Carriers bring cables from the right to a wire-stripping station, and something fixed must keep each cable down in its groove and each carrier from tipping as the wires are pulled. Measure from the station's centre and the carriers' tops. Carriers are 24 mm wide, and 4 mm cables lie flush with their tops; the levelling station, where the cable must already be held, is 70 mm to the right. A bracket from 32 to 42 mm right has two M4 threads in its front face, 7.5 and 17.5 mm up. That face is 4 mm behind the carriers' front edge. Another part begins 22 mm to the left. Tipping lifts the carrier's front edge with up to 65 N. Operators' fingers come near the right end. Build rate: 60 a year.

A flat bar on edge is stiff against lifting and fits the bracket's face. I laser cut it from 5 mm sheet in 304, since cables rub along it and a coating would wear off.

Its underside runs 0.5 mm above the carriers, from 14 mm left of the station to 115 mm right, so it covers both stations. Over the last 16 mm it rises to a mouth 4 mm high. That presses a raised cable down gradually, yet is too low for a finger.

The left part overhangs the bracket and takes the lifting force. With 65 N at the carrier's far edge, 44 mm from the bracket, the moment is 2,860 N mm. The root is 7.5 mm high, with a modulus of 47 mm³, so the stress is 61 MPa. To the right the bar is deeper, to take both screws, and its upper corner is rounded to 9 mm.

CAD program (build123d, mm):

```python
"""Entry rail. The origin lies at the station's centre, in the carriers' rear face and 2 mm below their tops."""

from build123d import *

UP = (0, 0, 1)
LEFT = (-1, 0, 0)
RIGHT = (1, 0, 0)
FRONT = (0, -1, 0)
BACK = (0, 1, 0)
LOW = (Align.CENTER, Align.CENTER, Align.MIN)
CLEAR = {3: 3.4, 4: 4.5, 5: 5.5, 6: 6.6, 8: 9, 10: 11, 12: 13.5}  # ISO 273 clearance holes
CARRIER = ((-12, 12), (-56, 0), (-18, 2))
GALLOWS_X = (32, 42)
BAR = ((-9, 183), (-52, -40), (56, 64))
HOLD_T = 5
HOLD_Z = CARRIER[2][1] + 0.5  # the rail keeps the cable in its groove, and the carrier from tipping under the strip pull
ENTRY_OUTLINE, ENTRY_SCREWS_Z = [(-14, HOLD_Z), (115, HOLD_Z), (131, 6), (131, 25, 9), (32, 25), (32, 10, 2), (-14, 7)], (9.5, 19.5)  # its mouth is too low for a finger


def at(point, way=UP, x=None):
    """A place whose z points along way."""
    return Plane(origin=point, x_dir=x or (BACK if way in (LEFT, RIGHT) else RIGHT), z_dir=way).location


def boss(points, way, d, length, mode=Mode.ADD):
    with Locations(*[at(point, way) for point in points]):
        Cylinder(d / 2, length, align=LOW, mode=mode)


def drill(points, way, d, depth):
    boss(points, way, d, depth, Mode.SUBTRACT)


def outline(corners):
    with BuildSketch() as sketch:
        Polygon(*[corner[:2] for corner in corners], align=None)
        for corner in corners:
            if len(corner) == 3:
                fillet(sketch.vertices().sort_by_distance(corner[:2])[0], corner[2])
    return sketch.sketch


def slab(sketch, axis, span, mode=Mode.ADD):
    """Extrudes a sketch between two stations on an axis. Its u and v are y and z for X, x and z for Y, x and y for Z."""
    plane, way = {"X": (Plane.YZ, RIGHT), "Y": (Plane.XZ, BACK), "Z": (Plane.XY, UP)}[axis]
    extrude(Pos(Vector(way) * span[0]) * (plane * sketch), amount=span[1] - span[0], dir=way, mode=mode)


with BuildPart() as rail:
    slab(outline(ENTRY_OUTLINE), "Y", (BAR[1][0] - HOLD_T, BAR[1][0]))
    drill([(sum(GALLOWS_X) / 2, BAR[1][0], z) for z in ENTRY_SCREWS_Z], FRONT, CLEAR[4], HOLD_T)

result = rail.part
```
